A telescopic leg is locked by an M8 screw whose flat end pushes toward a 30 mm aluminium tube with 2 mm walls. This part goes between them so that the tube is not dented. Measured from the tube's axis, the surrounding collar's pocket reaches out to 19 mm. It is 21 mm wide and extends 10.5 mm above and 18 mm below the screw's line, where it is open. An 8.5 mm hole leads the screw in, and its end stops at about 21 mm when tight. The push is up to 2.5 kN. The part must stay in place when the screw is backed off and the tube slides past, in mud and water. Annual need is 4,000.

The screw's end is chamfered to about 6.5 mm, so alone it would press on 33 mm² at most. A pad 15 mm wide and 20 mm long, hollowed to the tube's 15 mm radius, spreads 2.5 kN over 300 mm², or about 8 MPa.

The pad is 3.2 mm thick and its back is curved at 18.2 mm radius, so it has 0.8 mm to retreat in the pocket when the screw is loosened.

An 8 mm spigot on its back reaches to 21.2 mm and stands in the screw's hole. This keeps the pad from sliding away with the tube, and gives the screw a flat end to push on, at about 75 MPa.

Glass-filled nylon takes that pressure, does not corrode and is kinder to the anodising than metal. The pad is moulded in one piece, with a slightly tapered spigot. It goes in from the open bottom before the tube.

The model, in OpenSCAD:

```openscad
// Saddle. Spreads the wing bolt's push over the inner tube; its spigot stays in the bolt's hole.

$fn = 192;
eps = 0.01;

DRAFT = 1;
INNER_D = 30;
// under the wing bolt
SADDLE_R = 18.2;
SADDLE_W = 15;
SADDLE_L = 20;
SADDLE_X = 21.2;

module outer() {
    cylinder(h = SADDLE_L + 2 * eps, r = SADDLE_R, center = true);
}

module inner() {
    cylinder(h = SADDLE_L + 2 * eps, d = INNER_D, center = true);
}

module spigot() {
    translate([INNER_D / 2, 0, 0])
        rotate([0, 90, 0])
            cylinder(h = SADDLE_X - INNER_D / 2, r1 = 4.05, r2 = 3.95);
}

// Block that narrows by DRAFT on all four sides towards the axis
module block() {
    depth = SADDLE_R / 2;
    inset = 2 * depth * tan(DRAFT);

    translate([SADDLE_R, 0, 0])
        rotate([0, -90, 0])
            linear_extrude(
                height = depth,
                scale = [(SADDLE_L - inset) / SADDLE_L, (SADDLE_W - inset) / SADDLE_W]
            )
                square([SADDLE_L, SADDLE_W], center = true);
}

module saddle() {
    difference() {
        union() {
            intersection() {
                block();
                outer();
            }
            spigot();
        }
        inner();
    }
}

saddle();
```
